Something must hold a drive pinion on its upright shaft from below. The pinion has a bore of 35 mm and, in its lower face, a round recess 52 mm wide and 12 mm deep with a 1 mm corner radius. The shaft ends 1 mm above the recess's floor and has an M10 thread in its end; a shoulder above stops the pinion. A plate sweeps past 4 mm below the pinion's lower face, so nothing may stand out. The teeth are straight and cause no thrust, but the drive reverses with every layer the robot turns. The need is 12 a year.

Because the shaft stops 1 mm short, a washer on the recess's floor presses on the pinion and not on the shaft, and clamps it against its shoulder. An outside diameter of 48 mm gives a bearing ledge 6.5 mm wide around the 35 mm bore, and keeps clear of the recess's corner radius.

A socket head screw on an 8 mm washer would stack up to 18 mm and hit the plate, which passes 16 mm below the recess's floor. So the screw is a countersunk M10. The cone for its head meets the 11 mm hole at a depth of 5.7 mm; 8 mm of thickness leaves 2.3 mm of straight hole beyond that. Washer and head then end 4 mm inside the recess.

The washer is turned from C45 bar, with bore, cone and one face in one chucking before it is parted off. C45 stands the pressure of the screw's cone better than mild steel.

The part in FreeCAD (millimetres):

```python
"""Pinion washer."""

import FreeCAD as App
import Part
from FreeCAD import Vector

PINION_WASHER = (48, 8)
CLEARANCE = {3: 3.4, 4: 4.5, 6: 6.6, 8: 9, 10: 11, 12: 13.5, 16: 17.5, 20: 22}
COUNTERSUNK = 2.24  # head over thread, ISO 10642
UP = Vector(0, 0, 1)


def ring(bore, outside, length):
    sleeve = Part.makeCylinder(outside / 2, length)
    return sleeve.cut(Part.makeCylinder(bore / 2, length))


def countersink(m, way, at):
    return Part.makeCone(COUNTERSUNK * m / 2, m / 2, (COUNTERSUNK - 1) * m / 2, at, way)


washer = ring(CLEARANCE[10], *PINION_WASHER)
washer = washer.cut(countersink(10, UP, Vector(0, 0, 0)))

result = washer
Part.show(result)
```
